The tray is the floor of a quadcopter's camera head. Origin: the craft's centre on the ground, nose toward −y.
- Motor plate below: top at z 37.2. Screw heads 1.2 mm high stand on it, 22.8 mm out on both axes; the front and rear ones must be reachable from above.
- Four soft dampers: 3.8 mm necks at (±9.6, −22) and (±8.6, 28.8), gripping a 1.2 mm sheet with its underside at z 41.2.
- Video unit: 33.5 mm square, centred at y 2.5, underside at z 40.3, M2 holes on a 25.5 mm square.
- Cage posts: end at z 42.4, at (±14.3, −17.7) and (±11.6, 22.9), M2.
- All eight M2 screws come from below and are alike, with 4.6 mm flanges and heads 1.2 mm high.
- A six-wire harness with plugs fitted comes up at the front, near x −2.6.

The head weighs 50 g and must float clear of the plate. 20,000 a year.

Two levels are asked for: damper decks with their top at z 42.4, and a video unit 2.1 mm lower. A PA6 moulding forms the step in one piece, 1.2 mm thick, with a 1.0 mm riser at the rear of the well. The well between the decks is 34 mm long, 0.25 mm clear of the unit at each end.

The cage's posts stand on the high decks, but all eight screws are the same length. Bosses under the posts therefore bring every seat to z 39.5. The screws' heads are sunk 0.4 mm into the floor and end at z 38.3. The front skirt reaches z 38.2, so the camera head can sink 1.0 mm before it meets the plate.

A 12 mm notch, open to the front, lets the harness slip in sideways with its plugs on and uncovers the front frame screw. A recess in the rear edge does the same for the rear one. A 21 x 25 mm window saves mass under the unit. A 1 mm skirt stiffens the front deck along its slanted corners and sides; the front edge itself has none.

The part in CadQuery (millimetres):

```python
"""Tray."""

from math import radians, tan
import cadquery as cq

SIDES = (-1, 1)
DRAFT = 1.0
M2_CLEAR = 2.2
STRAP_T = 1.0
BATTERY_H = 16.5
PAD_T = 1.0
DUCT_Z = STRAP_T + BATTERY_H + PAD_T
DUCT_H = 5.5
DECK_Z = DUCT_Z + DUCT_H
PYLON = [(22.6, 33.5, 5.5, 2.2), (25.0, 30.4, 5.2, 2.5), (27.5, 27.7, 5.0, 2.7), (31.0, 26.0, 4.8, 2.8), (35.2, 25.2, 4.6, 2.8)]  # height, nose, half widths inside and at the nose
PLATE_Z, PLATE_T = PYLON[-1][0], 2.0
PLATE_TOP = PLATE_Z + PLATE_T
DAMPER_NECK = 3.8
BALL_H = 4.0
DAMPERS = [(s * x, y) for x, y in ((9.6, -22.0), (8.6, 28.8)) for s in SIDES]
FRONT_POST, REAR_POST = (14.3, -17.7), (11.6, 22.9)
TRAY_POSTS = [(s * x, y) for x, y in (FRONT_POST, REAR_POST) for s in SIDES]
TRAY_T, TRAY_FLOOR, SKIRT_Z, SKIRT_T, WELL_PLAY = 1.2, 39.1, 38.2, 1.0, 0.25
TRAY_DECK = PLATE_TOP + BALL_H
SEAM_Z = TRAY_DECK + TRAY_T
TRAY_HALF = [(13.8, -26.4), (19.0, -19.9), (19.0, -12.4), (16.8, -10.0), (16.8, 14.0), (18.8, 16.4), (18.6, 20.4), (12.8, 27.4), (11.8, 32.0), (5.6, 32.0), (4.4, 26.0), (3.5, 20.8)]
TRAY_WINDOW, HARNESS_NOTCH, HARNESS_NOTCH_Y, HEAD_SINK = (21.0, 25.0), 12.0, -16.5, 0.4  # the notch is open to the front, so the harness needs no threading
SCREW_SEAT_Z = TRAY_FLOOR + HEAD_SINK
VIDEO_W = 33.5
VIDEO_Y = 2.5
STACK = 25.5
VIDEO_Z = TRAY_FLOOR + TRAY_T
VIDEO_HOLES = [(a * STACK / 2, VIDEO_Y + b * STACK / 2) for a in SIDES for b in SIDES]
ROOF_Z = 53.6
COLLAR_HEAD_D = 4.6  # the cage screws' flange


def both_halves(half):
    """The corners of an outline that is symmetric about x = 0."""
    return [*half, *[(-x, y) for x, y in reversed(half)]]


def level(z):
    return cq.Workplane("XY", origin=(0, 0, z))


def lean(height, angle=DRAFT):
    return height * tan(radians(angle))


def tray_top():
    """The tray's upper side from front to rear as (y, z): two decks, and the well of the video unit between them."""
    front, rear = (VIDEO_Y + s * (VIDEO_W / 2 + WELL_PLAY) for s in SIDES)
    return [(-50, SEAM_Z), (front, SEAM_Z), (front, VIDEO_Z), (rear, VIDEO_Z), (rear, SEAM_Z), (50, SEAM_Z)]


top = tray_top()
front, rear = top[1][0] - TRAY_T, top[-2][0] + SKIRT_T
height = SEAM_Z - SKIRT_Z
outline = both_halves(TRAY_HALF)
tray = (
    level(SKIRT_Z)
    .polyline(outline).close()
    .offset2D(-lean(height), "intersection")
    .workplane(offset=height)
    .polyline(outline).close()
    .loft(ruled=True)
)
well = (
    cq.Workplane("YZ")
    .polyline([*top[1:-1], (top[-2][0], ROOF_Z), (top[1][0], ROOF_Z)]).close()
    .extrude(VIDEO_W, both=True)
)
underside = (
    cq.Workplane("YZ")
    .polyline([(front, DECK_Z), (front, TRAY_FLOOR), (rear, TRAY_FLOOR), (rear, TRAY_DECK), (50, TRAY_DECK), (50, DECK_Z)]).close()
    .extrude(VIDEO_W, both=True)
)
tray = tray.cut(well).cut(underside)

# Room for the front dampers inside the skirt
(x0, y0), (x1, y1) = TRAY_HALF[:2]
room = [(x0 - 2 * SKIRT_T, y0 - SKIRT_T), (x1 - SKIRT_T - 0.1, y1 + SKIRT_T / 3), (x1 - SKIRT_T - 0.1, front)]
tray = tray.cut(level(SKIRT_Z).polyline(both_halves(room)).close().extrude(TRAY_DECK - SKIRT_Z))

# Bosses under the cage's four long posts
boss_h = TRAY_DECK - SCREW_SEAT_Z
boss = cq.Solid.makeCone(COLLAR_HEAD_D / 2, COLLAR_HEAD_D / 2 + lean(boss_h), boss_h)
tray = tray.union(level(SCREW_SEAT_Z).pushPoints(TRAY_POSTS).eachpoint(lambda loc: boss.moved(loc), True))

window = level(SEAM_Z).center(0, VIDEO_Y).rect(*TRAY_WINDOW).extrude(-height).edges("|Z").fillet(3)
notch = (
    level(SEAM_Z)
    .center(0, HARNESS_NOTCH_Y - VIDEO_W / 2)
    .rect(HARNESS_NOTCH, VIDEO_W)
    .extrude(-height)
    .edges("|Z").fillet(1)
)
screw_holes = level(SEAM_Z).pushPoints(VIDEO_HOLES + TRAY_POSTS).circle(M2_CLEAR / 2).extrude(-height)
damper_holes = level(SEAM_Z).pushPoints(DAMPERS).circle(DAMPER_NECK / 2).extrude(-height)
head_sinks = level(TRAY_FLOOR).pushPoints(VIDEO_HOLES + TRAY_POSTS).circle(COLLAR_HEAD_D / 2 + 0.2).extrude(HEAD_SINK)
tray = tray.cut(window).cut(notch).cut(screw_holes).cut(damper_holes).cut(head_sinks)

result = tray
```
